- Carries one free-running wheel on the side of a small tracked vehicle, and keeps it from coming off.
- Datum: the outer face of the plastic boss on the hull. The boss has a blind hole, 1.78 mm across and 4.2 mm deep.
- The wheel's bore is 2.0 mm. Its hub is 6.1 mm long and starts 0.1 mm from the datum.
- Outside the hub the wheel is dished, 6.6 mm across. Its rim ends 7.3 mm from the datum, and nothing should stand out past it.
- The wheel needs a few tenths of end float.
- Load: 6.3 N across the pin, 3.5 mm from the datum, when someone presses on the vehicle. The wheel turns at about 240 rpm.
- Dry indoor use, with dust.
- 20,000 a year.

At 20,000 a year a plain headed pin is a job for cold heading: one blow forms the head and points the tip, with no metal cut away. Low-carbon heading steel is ample, as 6.3 N x 3.5 mm on a 1.8 mm pin gives 38 MPa. Nickel plating keeps rust off.

The shank has one diameter, 1.8 mm, from head to tip. That is 0.02 mm over the hole, and the end is knurled to bite into the plastic. It also leaves 0.2 mm of clearance in the wheel's bore. The knurl, which the model leaves out, is rolled to 1.9 mm across its ridges: they pass through that bore, and then bite 0.06 mm into the hole's wall.

The pin is pressed until it bottoms, so the hole's floor sets the head's position and the assembler has nothing to gauge. The head's underside then lies 6.5 mm from the boss, which gives the 6.1 mm hub 0.4 mm of float. The head is 3.2 mm across and 0.7 mm high. It ends at 7.2 mm, just inside the wheel's rim.

The model, in CadQuery:

```python
"""Wheel pin. One diameter from head to tip. The knurled end, below z = 0, is drawn smooth; it is pressed into the hull until it bottoms."""

import cadquery as cq

WHEEL_IN = 13
HUB_OUT = 19.1
PIN_D, PIN_DEPTH, PIN_EDGE, PIN_HEAD_D, PIN_HEAD_H = 1.8, 4.2, 0.2, 3.2, 0.7
WHEEL_FLOAT = 0.4
PRESS = 0.02


def pin_profile():
    r, head = PIN_D / 2, HUB_OUT - WHEEL_IN + WHEEL_FLOAT
    top = head + PIN_HEAD_H
    return [(0, -PIN_DEPTH), (r - PIN_EDGE - PRESS / 2, -PIN_DEPTH), (r, PIN_EDGE + PRESS / 2 - PIN_DEPTH), (r, head),
            (PIN_HEAD_D / 2, head), (PIN_HEAD_D / 2, top - 0.3), (PIN_HEAD_D / 2 - 0.4, top), (0, top)]


pin = cq.Workplane("XZ").polyline(pin_profile()).close().revolve(360, (0, 0), (0, 1))

result = pin
```
